- Where a moving string leaves a dry gas chamber for the water, this part keeps the water out.
- String: 0.38 mm, smooth nylon coat, sliding 4 mm each way per beat. Its direction swings by up to 2 degrees to either side of the seat's axis.
- Seat: a round hole in the chamber's wall, 4 mm across and 3 deep, with a flared mouth on the wet side. Behind it a 2.8 mm passage runs on for about 2.7 mm to the chamber.
- Pressure: 300 mm of water outside, gas at up to 0.1 bar inside.
- Friction must stay low, since the string carries only about 1 N.
- It must be fitted and greased from the wet side, with the string in place.
- Yearly need: 40.

One plug has two jobs that disturb each other: it must grip its seat hard and the string lightly. So I separate them. The body tapers from 4.6 mm at the outer face to 4, and wedges into the 4 mm hole. The lip sits beyond it, in a nose 1.8 mm across and 2.2 long that hangs free in the passage. There it feels none of the squeeze and can follow the string as it swings.

The lip's bore is 0.35 mm over only 0.7 mm of length, so it touches the string with 0.03 mm of stretch. Behind the outer face a 1.6 mm cup holds grease, which a syringe reaches through a 1.2 mm mouth. A funnel at the nose's tip leads the string in.

It is cast in silicone, nose down, and parted at the outer face, so that no flash lies on the sealing taper. The core pin leaves through the cup's mouth, which stretches by a third.

The model, in build123d:

```python
"""Gland. A plug that is slipped on the string and pressed into the chamber's wall from outside, where a syringe reaches its cup.

The lip lies in a slender nose, which follows the string and feels nothing of the plug's squeeze."""

from build123d import *

LEAD_IN = 0.5
GLAND_D = 4.6
GLAND_L = 3
GLAND_SEAT_D = 4
NOSE_D, NOSE_L, NOSE_BORE, GLAND_LIP, GLAND_BORE = 1.8, 2.2, 0.8, 0.7, 0.35
CUP_D, CUP_L, CUP_MOUTH_D = 1.6, 1.8, 1.2  # the mouth stretches by a third as it leaves the core pin


def gland_form():
    """The gland's outside, with the funnel that leads the string in; the origin is its outer face."""
    tip = -GLAND_L - NOSE_L
    with BuildPart() as form:
        with BuildSketch(Plane.XZ):
            Polygon(
                (0, 0), (0, tip + LEAD_IN / 2), (GLAND_BORE / 2, tip + LEAD_IN / 2), (NOSE_BORE / 2, tip), (NOSE_D / 2, tip), (NOSE_D / 2, -GLAND_L),
                (GLAND_SEAT_D / 2 - LEAD_IN / 2, -GLAND_L), (GLAND_SEAT_D / 2, LEAD_IN / 2 - GLAND_L), (GLAND_D / 2, 0), align=None,
            )
        revolve(axis=Axis.Z)
    return form.part


tip = -GLAND_L - NOSE_L
lip = tip + LEAD_IN / 2 + GLAND_LIP
with BuildPart() as gland:
    add(gland_form())
    with BuildSketch(Plane.XZ):
        Polygon(
            (0, 0), (0, tip), (GLAND_BORE / 2, tip), (GLAND_BORE / 2, lip), (NOSE_BORE / 2, lip + LEAD_IN / 2), (NOSE_BORE / 2, -GLAND_L),
            (CUP_D / 2, -LEAD_IN - CUP_L), (CUP_D / 2, -LEAD_IN), (CUP_MOUTH_D / 2, -LEAD_IN / 2), (CUP_MOUTH_D / 2, 0), align=None,
        )
    revolve(axis=Axis.Z, mode=Mode.SUBTRACT)

result = gland.part
```
